Behind each of two 40 mm air openings in a rover's electronics box, a part must hold a filter mat in place and keep it, and fingers, away from a fan. The opening's centre is the datum: the mat is 50 mm across and 2 mm thick and lies in a recess 1.5 mm deep in the inner face of a 4.76 mm plastic wall, four M3 screws come in from outside on 76 × 64 mm, and at one of the two openings a 40 mm fan, with holes on a 32 mm square, sits on the part's inner side. Air must pass freely, the screws must be workable from outside alone, and 50 are needed a year.

A flat plate over the recess squeezes the 2 mm mat to 1.5 mm and holds it all round. I laser-cut it from 2.28 mm 5052, which is thick enough for pressed-in M3 nuts. Their 4.2 mm holes lie on 76 × 64 mm, so nobody has to hold a nut inside the box.

At 90 × 78 mm, the plate leaves 7 mm from each nut's centre to the edges. The grille is six slots 3.6 mm wide with 2.4 mm ribs, their lengths stepped from 19 to 35 mm to follow the round opening. Together they open about 595 mm², 47% of the 40 mm hole. Wider slots would pass more air but let the mat bulge toward the blades.

Four 3 mm holes on the 32 mm square take pressed studs for the fan. Both plates have them, so that one cutting file serves both openings.

CAD program (CadQuery, mm):

```python
"""Vent plate."""

import math
import cadquery as cq

CLINCH_M3 = 4.2
VENT_SCREWS = (76, 64)
PLATE = 2.28
VENT_PLATE = (90, 78)
FAN_HOLES = 32
GRILLE = [(y, 2 * math.sqrt(18 ** 2 - y ** 2) // 1) for y in (-15, -9, -3, 3, 9, 15)]
GRILLE_SLOT = 3.6

plate = (
    cq.Workplane("XY")
    .box(*VENT_PLATE, PLATE, centered=(True, True, False))
    .edges("|Z")
    .fillet(4)
)

for y, length in GRILLE:
    plate = (
        plate.faces(">Z")
        .workplane(origin=(0, y, 0))
        .slot2D(length, GRILLE_SLOT)
        .cutThruAll()
    )

plate = (
    plate.faces(">Z")
    .workplane(origin=(0, 0, 0))
    .rarray(*VENT_SCREWS, 2, 2)
    .hole(CLINCH_M3)
    .faces(">Z")
    .workplane(origin=(0, 0, 0))
    .rarray(FAN_HOLES, FAN_HOLES, 2, 2)
    .hole(3)
)

result = plate
```
